Each arm of our racing quadcopter needs a foot that also takes the crashes. Datum: the motor's axis at floor level, x outwards along the arm, millimetres.

The arm's end is a metal plate from z = 2.5 to 5.0. It is 12.6 wide as far as x = 5.4, then tapers to a rounded point at x = 9.4. Two screw heads, 3.8 across and 2 high, hang under it at (3.2, ±3.2); they must not touch the floor. On top, the motor's fixed foot reaches a radius of 6.2, and its spinning bell, radius 7.3, starts at z = 7.2.

Knocks reach 30 N at the tip. Clubs replace these themselves, preferably without extra hardware. 800 a year; our printer can't run rubbery filament.

A foot that is also a bumper should be soft and tough, so it is TPU. The printer won't take it, and 800 a year pays for a small mould.

It is a cap pushed over the arm's end. The pocket is 2.3 high for the 2.5 plate and 0.1 tight at each edge, so it grips. The walls round the tip are 1.3 to 1.6 mm.

Grip alone could be knocked off, so the two screw heads act as pegs: each sits in a 3.6 mm hole, 0.2 under size. Where the holes overrun the cap's back edge, loops 5.6 across and 1.3 thick close round them. The cap can't slide past the heads, so those two screws come out first, and go back in from below once it is on, with fresh removable threadlocker because they also hold the motor. A club needs a 1.5 mm hex key for this, but no extra hardware. The sole is 2.5 thick, which keeps the heads 0.5 mm off the floor.

The upper lip stops at a radius of 7, clear of the motor's foot, and its top at z = 6 stays about 1 mm below the bell. The sole's outer edge has a 1.4 mm chamfer.

The part in build123d (millimetres):

```python
"""Bumper. A soft cap over the arm's tip, pegged by the heads of the two outer motor screws; z = 0 is its sole."""

from build123d import *

ARM_WIDTH = 5.5
PLATE_Z = 2.5
PLATE_T = 2.5
DECK = PLATE_Z + PLATE_T                    # upper face of the bottom plate
GRIP = 0.2                                  # across a TPU seat, which stretches by so much
PAD_HALF = 6.3
PAD = [(-10.5, ARM_WIDTH / 2, 5), (-5.2, PAD_HALF, 2), (5.4, PAD_HALF, 1.5)]
PAD_TIP = (9.9, 0, 2)
MOTOR_PCD = 9
CAP_HEAD_D = 3.8
BUMPER_H, BUMPER_BACK, BUMPER_WALL, BUMPER_CHAMFER = 6, 3, 1.2, 1.4
BUMPER_LIP_R = 7                            # the lip over the plate stops short of the motor's foot
BUMPER_SHOULDER, BUMPER_TIP = (6.1, 2), (11.5, 2.5)             # along the arm, corner radius
LOOP_D, LOOP_H = 5.6, 1.3                   # loops round the heads of the two outer motor screws, which seat on the plate
BOTTOM = (Align.CENTER, Align.CENTER, Align.MIN)


def rounded_face(corners):
    """A face through corners (x, y, radius)."""
    with BuildSketch() as face:
        with BuildLine():
            FilletPolyline(*[c[:2] for c in corners], radius=[c[2] for c in corners], close=True)
        make_face()
    return face.sketch


def pad_corners():
    return [(u, -v, r) for u, v, r in PAD] + [PAD_TIP] + PAD[::-1]


def bumper_pocket():
    """The room for the arm's tip."""
    return extrude(Pos(0, 0, PLATE_Z) * offset(rounded_face(pad_corners()), -GRIP / 2), PLATE_T - GRIP, dir=(0, 0, 1))


# TPU 95A, moulded where the printer takes no TPU
half = PAD_HALF + BUMPER_WALL
(shoulder, shoulder_r), (tip, tip_r) = BUMPER_SHOULDER, BUMPER_TIP
outer = rounded_face([(BUMPER_BACK, -half, 0), (shoulder, -half, shoulder_r), (tip, 0, tip_r), (shoulder, half, shoulder_r), (BUMPER_BACK, half, 0)])
pocket, screws = bumper_pocket(), PolarLocations(MOTOR_PCD / 2, 2, start_angle=-45, angular_range=180)
with BuildPart() as bumper:
    extrude(outer, BUMPER_H, dir=(0, 0, 1))
    sole, rim = (bumper.edges().group_by(Axis.Z)[k].filter_by(lambda e: e.center().X > BUMPER_BACK + 0.1) for k in (0, -1))
    chamfer(sole, BUMPER_CHAMFER)
    fillet(rim, 0.8)
    add(pocket, mode=Mode.SUBTRACT)
    with Locations((0, 0, DECK - GRIP)):
        Cylinder(BUMPER_LIP_R, BUMPER_H, align=BOTTOM, mode=Mode.SUBTRACT)
    with BuildSketch(Plane.XY.offset(PLATE_Z)):
        with screws:
            Circle(LOOP_D / 2)
    extrude(amount=-LOOP_H)
    with screws:
        Cylinder((CAP_HEAD_D - GRIP) / 2, PLATE_Z, align=BOTTOM, mode=Mode.SUBTRACT)

result = bumper.part
```
